Insulate one of two live copper bars (75.6 V, 200 A) in a drone's tail. A mechanic removes the cover by hand to reach the bolts.

Datum: the centre of the top of the 16 mm post that carries the bar; x points to the battery socket. The bar is 20 mm wide and 3 mm thick. Its foot runs from x = -10 to 28, and then it rises to 39 mm. One M8 bolt head stands on the foot at x = 0, up to 13 mm high. The other faces back from the upright, 29 mm up, and reaches to x = 15. The socket's own insulation begins at x = 31 and covers only the heights from 20 to 38 mm. Below it, the frame's aluminium cross member faces the bar at x = 38, up to 16 mm high. An aluminium lid lies 9 mm below the datum. A grommet round the post ends 7.6 mm below the datum. The second bar is 36 mm to the side.

The cover must stay on through vibration and damp. 800 a year.

A cover that comes off by hand and stays on without screws can be a rubber hood that snaps over the bar. EPDM insulates, and it stretches off its mould core despite the undercut.

The hood has 2.5 mm walls and is open below and toward the socket. The socket's insulation closes the front only from 20 mm up. Below that a bare bar would face the aluminium cross member at 10 mm, and a tool or a loose screw could enter the 7.5 mm slot in front of the hood and short the bar to the frame. The hood can't close this gap itself, because a wall there would meet the socket's tab on the way down. So the bars' designer is asked to give both bars a 0.3 mm epoxy coat on the underside and front, from x = 10 round the bend to 21 mm up. It ends 1 mm above the lower edge of the socket's insulation and keeps clear of the contact faces at the post and the socket's tab. The hood may be used only on bars with this coat. The hood's hem hangs 7 mm below the post's top, just above the grommet. Its front edge ends at x = 30.5 at the hem and leans back slightly above, so it stays within 1 mm of the socket's insulation. Top, back and sides are closed, and the back slopes down from the upper bolt to the lower.

Inside, two beads reach 0.5 mm under the edges of the bar's foot and hold the hood down. Their front 8 mm bear on the bar's coat, and the rubber yields by its 0.3 mm. They give way to a firm pull. The inside is 21.1 mm wide at the hem for the 20 mm bar and narrows by 0.6 degrees a side, which also frees the moulding. Outside it is 26 mm wide, so about 10 mm remain between the two hoods.

The part in CadQuery (millimetres):

```python
"""Bar boot. Rubber hood over a bar and its two bolts; two beads snap under the bar's foot."""

from math import radians, tan
import cadquery as cq

RAIL_Z = 552
RAIL_H = 60
RAIL_TOP, RAIL_BOTTOM = RAIL_Z + RAIL_H / 2, RAIL_Z - RAIL_H / 2
WALL = 2.5  # mouldings
SIDES = (1, -1)

PLUG_H = 22
POLE_Y = 18
CONTACT = (10, 22, 16)
TAB_END = -292
TAB_W = 20
TAB_H = 14
TAB_Z = PLUG_H - CONTACT[2] + TAB_H / 2
BOARD_T = 1.6
POWER_AT = (-344, 0, RAIL_BOTTOM + 4.5)
POWER_PLUGS = {"battery plus": (24, POLE_Y), "battery minus": (24, -POLE_Y), "battery data": (42, 0), "radar": (0, -73), "link": (0, 73),
               **{f"{name} {side}": (x, s * y) for side, s in (("left", 1), ("right", -1)) for name, x, y in (("front", 14, 44), ("rear", -16, 54))}}
POLES = ["battery plus", "battery minus"]
TERMINAL_H = 38
BAR_EDGE = 10
BAR_REACH, BAR_RISE = TAB_END - POWER_AT[0] - POWER_PLUGS[POLES[0]][0], RAIL_TOP + TAB_Z - POWER_AT[2] - BOARD_T - TERMINAL_H
BOOT_HEM, BOOT_TOP, BOOT_BACK, BOOT_FRONT, BOOT_HALF, BOOT_DRAFT, BOOT_CATCH = -7, BAR_RISE + BAR_EDGE + WALL, -15, BAR_REACH + WALL, TAB_W / 2 + 0.55 + WALL, 0.6, 0.5


def boot_body(under=0):
    side = [(BOOT_BACK - 5, BOOT_HEM - 5), (BOOT_FRONT + 10, BOOT_HEM - 5), (BOOT_FRONT + 10, BOOT_TOP), (11, BOOT_TOP), (BOOT_BACK - 5, 13)]
    profile = cq.Workplane("XZ").polyline(side).close()
    if under:
        profile = profile.offset2D(-under)
    hood = (
        profile.extrude(2 * BOOT_HALF, both=True)
        .edges("|Y")
        .edges(cq.selectors.NearestToPointSelector((11, 0, BOOT_TOP)))
        .fillet(6 - under)
    )

    length, width, height = BOOT_FRONT - BOOT_BACK, 2 * (BOOT_HALF - under), BOOT_TOP + 1 - BOOT_HEM
    narrowing = 2 * height * tan(radians(BOOT_DRAFT))
    return (
        cq.Workplane("XY", origin=((BOOT_BACK + BOOT_FRONT) / 2 + under, 0, BOOT_HEM))
        .rect(length, width)
        .workplane(offset=height)
        .rect(length - narrowing, width - narrowing)
        .loft(ruled=True)
        .intersect(hood)
    )


body, room, tip = boot_body(), boot_body(WALL), TAB_W / 2 - BOOT_CATCH
boot = body.cut(room)
for s in SIDES:
    bead = (
        cq.Workplane("YZ", origin=(1 - BAR_EDGE, 0, 0))
        .polyline([(s * tip, 0), (s * tip, -0.8), (s * (BOOT_HALF - 2), -5), (s * (BOOT_HALF - 2), 0)])
        .close()
        .extrude(BAR_REACH - 1)
    )
    boot = boot.union(bead)

result = boot
```
